Planet wheel of the slow, heavily loaded stage in a robot joint's gearbox.
- Meshes with a 20-tooth sun and a 100-tooth internal ring, both module 0.4 and 20°; its axis is 12 mm from theirs.
- The sun's teeth are thinned by 0.006 and the ring's by 0.012. Backlash wanted: 0.014 at the sun, 0.020 at the ring.
- Turns on a 4 mm hardened pin through a needle cage, 4 × 7 × 7, which has no outer ring. The needles are chosen to suit the measured bore.
- Runs between two 8 mm thrust washers whose faces are 7.2 apart.
- Posts beside it leave a round space of 17.8 mm.
- At peak: 250 N at each mesh, 500 N on the pin; up to 225 rpm on the pin, in grease.
- 6,000 a year.

The centre distance and the sun fix 40 teeth, which makes the wheel 16.8 mm over the tips and leaves 0.5 to the posts. The face is 7.0 wide, as wide as the washers allow with 0.2 of play, because the sun's mesh runs at about 1,230 MPa at peak.

The needles roll directly on the bore, so the wheel is also a bearing race. Both uses call for 16MnCr5, hobbed and case hardened, with a case deep enough to leave over 0.3 mm in the bore after grinding. Race and faces are ground with the wheel held by its teeth, so the bore runs true to them.

The race is 7.005 mm, with lead-ins of 0.3 for the cage. Without an outer ring to house, 4.0 mm of steel remains between race and tooth roots, so the rim hardly bends under 500 N.

Each tooth is thinned by 0.008, which gives both backlashes with the mating gears. Tip edges are chamfered by 0.2.

CAD program (FreeCAD, mm):

```python
"""Second planet."""

import math
import FreeCAD as App
import Part
from FreeCAD import Vector

EDGE, LEAD_IN = 0.2, 0.3
MODULE = 0.4
PRESSURE_ANGLE = 20
PLANET_TEETH = 40
PLANET_THINNING = 0.008
PLANET_BORE = 7
RACE_D = PLANET_BORE + 0.005  # JS6; race and pin are gauged, and the cage's needle sort is chosen to leave 0.002 to 0.004 of play
SECOND_FACE = 7
PLANET_TIP_D = MODULE * (PLANET_TEETH + 2)
Z_AXIS = Vector(0, 0, 1)


def polar(r, angle):
    return r * math.cos(math.radians(angle)), r * math.sin(math.radians(angle))


def spaced(count, start=0):
    return [start + 360 * k / count for k in range(count)]


def contour(*corners, origin=0):
    """The half section of a turned piece as (radius, z), from corners (diameter, z) or (diameter, z, chamfer)."""
    at = [Vector(c[0] / 2, c[1] - origin, 0) for c in corners]
    points = []
    for k, corner in enumerate(corners):
        ways = [(at[n % len(at)] - at[k]).normalize() * corner[2] for n in (k - 1, k + 1)] if len(corner) > 2 else [Vector()]
        points += [(round((at[k] + way).x, 4), round((at[k] + way).y, 4)) for way in ways]
    return points


def half_section(points):
    corners = [Vector(r, 0, z) for r, z in points]
    return Part.Face(Part.makePolygon(corners + corners[:1]))


def flank(teeth, root, tip, thinning, steps=2):
    """Points (radius, degrees from the tooth's middle) up one involute flank."""
    pitch, alpha = MODULE * teeth / 2, math.radians(PRESSURE_ANGLE)
    base = pitch * math.cos(alpha)
    at_base = (math.pi * MODULE / 2 - thinning) / (2 * pitch) + math.tan(alpha) - alpha
    low, high = (math.sqrt((max(r, base) / base) ** 2 - 1) for r in (root, tip))
    rolls = [low + (high - low) * k / steps for k in range(steps + 1)]
    points = [(base * math.hypot(1, t), math.degrees(at_base - t + math.atan(t))) for t in rolls]
    return [(root, math.degrees(at_base))] * (root < base) + points


def toothed(teeth, root, tip, thinning, turn=0):
    """The outline of an involute wheel with a tooth at the angle turn."""
    side = flank(teeth, root, tip, thinning)
    flanks = []
    for hand in (-1, 1):
        points = [Vector(*polar(r, hand * a), 0) for r, a in side]
        foot = [Part.LineSegment(*points[:2]).toShape()] if len(points) > 3 else []
        flanks += [foot + [Part.Arc(*points[-3:]).toShape()]]
    crest = Part.Arc(*[Vector(*polar(tip, hand * side[-1][1]), 0) for hand in (-1, 0, 1)]).toShape()
    gap = Part.Arc(*[Vector(*polar(root, a), 0) for a in (side[0][1], 180 / teeth, 360 / teeth - side[0][1])]).toShape()
    tooth = flanks[0] + [crest] + flanks[1][::-1] + [gap]
    return Part.Face(Part.Wire([edge.rotated(Vector(), Z_AXIS, a) for a in spaced(teeth, turn) for edge in tooth]))


def spur(teeth, thinning):
    """Teeth that run out past the blank, whose turned rim is their tip."""
    return toothed(teeth, MODULE * (teeth / 2 - 1.25), MODULE * (teeth / 2 + 1.1), thinning)


SECOND_PLANET = contour((PLANET_TIP_D, 0, EDGE), (PLANET_TIP_D, SECOND_FACE, EDGE), (RACE_D, SECOND_FACE, LEAD_IN), (RACE_D, 0, LEAD_IN))

# its bore is the needles' race, with over 0.3 of case after grinding
blank = half_section(SECOND_PLANET).revolve(Vector(), Z_AXIS, 360)
blank = blank.rotated(Vector(), Z_AXIS, 180 / PLANET_TEETH)  # the rim's seam falls in a tooth gap
planet = blank.common(spur(PLANET_TEETH, PLANET_THINNING).extrude(Vector(0, 0, SECOND_FACE)))

result = planet
Part.show(result)
```
